- Closes a rack of four control syringes and holds them while a thumb works the plungers.
- Datum: the mid-plane of the rack's front wall, on the centreline; y runs to the rear.
- Front wall: 3 mm thick, 105 mm long, top edge level with the lid's underside.
- End plates: 3 mm thick, at x = ±47.5, from y = -6.5 to 23.5, same height.
- Syringe flanges: oval, 27 x 17 x 1.6 mm, upright, at x = ±11 and ±33, y = 20. Their upper ears reach 2 mm above the lid's underside. The lower ears sit in the base.
- Each syringe is pushed forwards with 20 N or pulled back with 12 N; the lid takes half.
- It must come off again for refilling, with a small screwdriver.
- 20,000 kits a year, one in each.

The lid is the upper half of the syringe clamp, so it needs slots for the ears and a firm hold on the rack. It is laser-cut from 3 mm plywood, 105 x 34 mm, with 2 mm corners for small hands.

Four slots, 12.5 x 2.2 mm, drop over the upper ears. They have 0.6 mm of play on the flange's thickness, so all four can be found at once. The ears stop 1 mm below the lid's top face. Behind the slots 6.4 mm of wood is left, which takes the 6 N share of a pull.

Press-fit slots take two tabs of the wall and one of each end plate, and these carry the load along the syringes. Two screws, through 2.3 mm holes over the end plates, only keep the lid from lifting. Taking them out lets the lid lift off. The lower ears still sit in the base, so the rack has to be lifted from it before a syringe slides out.

The model, in build123d:

```python
"""Rack lid."""

from build123d import *

T = 3.0
PRESS = 0.08  # every fixed slot is this much shorter and narrower than its tab; the length grips in any sheet, and T is set to each batch by a test comb
SLOT = T - PRESS
TAB, SHORT_TAB = 10, 8
CORNER = 2
PIVOT_D = 2.2
SCREW_HOLE = 2.3
FLANGE_SLOT = 2.2  # 0.6 wider than the flange is thick
BASE_W = 105
EAR_SLOT_L = 12.5  # takes one ear of a flange that stands upright
RACK_LID_L = 34
RACK_PITCH = 22
RACK_WALL_Y, RACK_SCREW_Y, RACK_TAB_Y, RACK_FLANGE_Y = 6.5, 14, 23, 26.5  # from the lid's front edge
RACK_END_X = 47.5
CONTROL_X = [RACK_PITCH * (k - 1.5) for k in range(4)]
BOTH = (-1, 1)
FROM_FOOT = (Align.CENTER, Align.MIN)


def slots(places, length=TAB, turn=0):
    """Slots that take tabs by a light press."""
    with Locations(*places):
        Rectangle(length - PRESS, SLOT, rotation=turn, mode=Mode.SUBTRACT)


def holes(places, d=PIVOT_D):
    with Locations(*places):
        Circle(d / 2, mode=Mode.SUBTRACT)


with BuildPart() as lid:
    with BuildSketch():
        RectangleRounded(BASE_W, RACK_LID_L, CORNER, align=FROM_FOOT)
        slots([(s * CONTROL_X[-1], RACK_WALL_Y) for s in BOTH])
        slots([(s * RACK_END_X, RACK_TAB_Y) for s in BOTH], SHORT_TAB, 90)
        holes([(s * RACK_END_X, RACK_SCREW_Y) for s in BOTH], SCREW_HOLE)
        with Locations(*[(x, RACK_FLANGE_Y) for x in CONTROL_X]):
            Rectangle(EAR_SLOT_L, FLANGE_SLOT, mode=Mode.SUBTRACT)
    extrude(amount=T)

result = lid.part
```
